Inside a grain weigher, a circuit board with 220 V on it lies in a steel case that is open at the top, and 500 times a year that case needs a piece that shuts it against fingers, dust and spilt product, yet lets a mechanic look in. From the case's middle, in mm, the outer faces of its 1.2 mm walls stand at x ±45 and y ±82, M4 threads lie at (0, ±73), and a foam seal between walls and hood is squeezed from 3 mm to 2 mm. To the left, a magnet's side at x −51 limits the room.

What shuts off mains voltage here should insulate, and a mechanic wants to see the board before opening the case. Clear polycarbonate does both and doesn't shatter when a tool drops on it. A flat plate is enough, because the case already has its walls, so I mill it from 3 mm sheet without any bend. A laser would char and yellow the edges of polycarbonate this thick.

It measures 94 × 168 mm. That is 2 mm beyond the walls on every side, so their edges stay covered when the plate sits a little off, and 4 mm remain to the magnet. The corners are rounded to 3 mm.

Two M4 screws in 4.5 mm holes hold it, one at each end, so it comes off quickly. They stand 146 mm apart, and the plate has to press the foam along the whole length between them. Whether 3 mm is stiff enough to squeeze it evenly is to be tested.

The part in OpenSCAD (millimetres):

```openscad
// Board hood. Shuts the weigher board's case against fingers, dust and spilt product

$fn = 96;

CLEAR_4 = 4.5;
CASE_W = 90;
CASE_L = 164;
HOOD_T = 3;
HOOD_LAP = 2;
HOOD_R = 3;
HOOD_SCREWS = [for (s = [-1, 1]) [0, s * (CASE_L / 2 - 9)]];
eps = 0.01;

// Rectangle with round corners, from z0 to z1
module slab(w, h, z0, z1, radius) {
    translate([0, 0, z0])
        linear_extrude(z1 - z0)
            offset(r = radius)
                square([w - 2 * radius, h - 2 * radius], center = true);
}

// Holes down from the given height, open at both ends
module drill(points, z, d, depth) {
    for (p = points)
        translate([p[0], p[1], z - depth - eps])
            cylinder(d = d, h = depth + 2 * eps);
}

difference() {
    slab(CASE_W + 2 * HOOD_LAP, CASE_L + 2 * HOOD_LAP, 0, HOOD_T, HOOD_R);
    drill(HOOD_SCREWS, HOOD_T, CLEAR_4, HOOD_T);
}
```
